In a robot's wrist, this pinion turns the drive through a right angle. Datum: the point where both axes cross, z rearward along the pinion's axis, mm.

1. Mate: bevel gear, 32 teeth, module 5, 20°, face 20. Ratio 2:1.
2. Housing bearings: a drawn-cup needle bearing 50 × 58 × 20 without an inner ring, from z = 143, and a ball bearing 45 × 75 × 16 from z = 192. The ball bearing must locate the pinion both ways.
3. Drive: a 31 mm shaft with a 6 mm key enters from behind as far as z = 176.
4. A separate shaft runs inside on two ball bearings 20 × 37 × 9, from z = 70 and z = 121. Behind them it is 32 across, up to z = 172.
5. Peak 75 N·m, up to 1,900 rpm, in grease.
6. 1,000 a year.

The ratio gives 16 teeth. At their mean radius of 35.5 mm, 75 N·m makes 2.1 kN, which is modest for module 5. The needle bearing decides the material: its rollers run straight on the 50 mm journal, which must be hard. So the pinion is 16MnCr5, turned from bar, with milled teeth, case-hardened, and ground on its seats.

The journal ends in a shoulder at z = 192. The ball bearing sits against it on a 45 mm seat, and a circlip groove at z = 208 holds it from behind.

Inside, a 37 mm bore runs from the nose to z = 130, where a step stops the inner bearings. A circlip groove just ahead of z = 70 keeps them in. About 8 mm of metal is left between this bore and the tooth roots at the small end. Behind the step the bore is 33 mm, to clear the inner shaft, then 31 for the drive shaft. The keyway is broached from the rear and runs out into the wide bore.

CAD program (CadQuery, mm):

```python
"""Bevel pinion."""

import cadquery as cq
from math import acos, atan2, cos, hypot, pi, radians, sin, tan

SNUG = 0.012  # on one ring of each ball bearing; the other ring is a push fit, so that the bearing keeps its clearance
LEAD_IN = 0.5  # on seats
KEY_WIDTH, KEY_HEIGHT, KEY_DEPTH = 6, 6, 3.5  # DIN 6885; tubes take a shallow key
BEVEL_MODULE = 5
PRESSURE_ANGLE = 20
CIRCLIP = (42.5, 1.75)  # DIN 471: groove, thickness
BORE_CIRCLIP = (39, 1.5)  # DIN 472
BEVEL_TIP, BEVEL_FLANK, BEVEL_ROOT, BEVEL_BACKLASH = 0.9, -0.8, -1.25, 0.14  # heights in modules from the pitch cone; the backlash in mm, on the gap's width
PINION_BEARING = (192, 208)
TEETH, MATE, FACE = 16, 32, 20

# Pitch angle, cone distance, and the toe's share of it
REACH = BEVEL_MODULE * hypot(TEETH, MATE) / 2
PITCH_ANGLE = atan2(TEETH, MATE)
TOE = 1 - FACE / REACH


def bevel_rim():
    """Toe root, toe tip, heel tip and heel root of a blank whose apex is the origin."""
    s, c = sin(PITCH_ANGLE), cos(PITCH_ANGLE)
    return [(k * (REACH * s + h * BEVEL_MODULE * c), k * (REACH * c - h * BEVEL_MODULE * s))
            for k, h in ((TOE, -1.4), (TOE, BEVEL_TIP), (1, BEVEL_TIP), (1, -1.4))]


PINION_NOSE = bevel_rim()[0][1]
PINION_END = 214
SEAT = 22.5 + SNUG / 2
BORE = 15.5
MITRE_BEARINGS = (70, 121)
MITRE_COLLAR, MITRE_CIRCLIP = MITRE_BEARINGS[1] + 9, MITRE_BEARINGS[0] - BORE_CIRCLIP[1]
BEVEL_PINION = [
    (18.5, PINION_NOSE + LEAD_IN), (18.5 + LEAD_IN, PINION_NOSE),
    *bevel_rim(),
    (25, 88),
    (25, PINION_BEARING[0] - LEAD_IN), (25 - LEAD_IN, PINION_BEARING[0]),
    (SEAT, PINION_BEARING[0]),
    (SEAT, PINION_END - LEAD_IN), (SEAT - LEAD_IN, PINION_END),
    (BORE + LEAD_IN, PINION_END), (BORE, PINION_END - LEAD_IN),
    (BORE, 174), (16.5, 174),
    (16.5, MITRE_COLLAR + LEAD_IN), (16.5 + LEAD_IN, MITRE_COLLAR),
    (18.5, MITRE_COLLAR),
]
PINION_GROOVE = PINION_BEARING[1]


def involute(base, r):
    angle = acos(min(base / r, 1))
    return tan(angle) - angle


def bevel_gap(share):
    """The tooth gap on +x, at that share of the cone distance: flank, root and flank are arcs through seven points."""
    s, c = sin(PITCH_ANGLE), cos(PITCH_ANGLE)
    pitch = REACH * tan(PITCH_ANGLE)
    base, along = pitch * cos(radians(PRESSURE_ANGLE)), cq.Vector(s, 0, c)
    p = []
    for side, height in ((-1, 1.2), (-1, 0.1), (-1, BEVEL_FLANK), (0, BEVEL_ROOT), (1, BEVEL_FLANK), (1, 0.1), (1, 1.2)):
        r = pitch + height * BEVEL_MODULE
        half = (pi * BEVEL_MODULE / 2 + BEVEL_BACKLASH) / (2 * pitch) - involute(base, pitch) + involute(base, r)
        turn = side * half / c
        ray = cq.Vector(r * c * cos(turn), r * c * sin(turn), REACH / c - r * s)
        p.append(ray * (share * REACH / ray.dot(along)))
    arcs = [cq.Edge.makeThreePointArc(p[k], p[k + 1], p[k + 2]) for k in (0, 2, 4)]
    return cq.Wire.assembleEdges([*arcs, cq.Edge.makeLine(p[6], p[0])])


# Turned blank
result = cq.Workplane("XZ").polyline(BEVEL_PINION).close().revolve(360, (0, 0, 0), (0, 1, 0))

# Circlip grooves, outside and in the bore
result = result.cut(
    cq.Workplane("XY", origin=(0, 0, PINION_GROOVE))
    .circle(45).circle(CIRCLIP[0] / 2).extrude(CIRCLIP[1] + 0.1)
)
result = result.cut(
    cq.Workplane("XY", origin=(0, 0, MITRE_CIRCLIP - 0.1))
    .circle(BORE_CIRCLIP[0] / 2).extrude(MITRE_BEARINGS[0] - MITRE_CIRCLIP + 0.1)
)

# Teeth
gap = cq.Workplane(obj=cq.Solid.makeLoft([bevel_gap(TOE - 0.05), bevel_gap(1.03)], True))
for i in range(TEETH):
    result = result.cut(gap.rotate((0, 0, 0), (0, 0, 1), i * 360 / TEETH))

# Keyway
keyway_top = BORE - KEY_DEPTH + KEY_HEIGHT + 0.3
result = result.cut(
    cq.Workplane("XY", origin=(0, 0, MITRE_COLLAR))
    .box(keyway_top, KEY_WIDTH, PINION_END - MITRE_COLLAR, centered=(False, True, False))
)
```
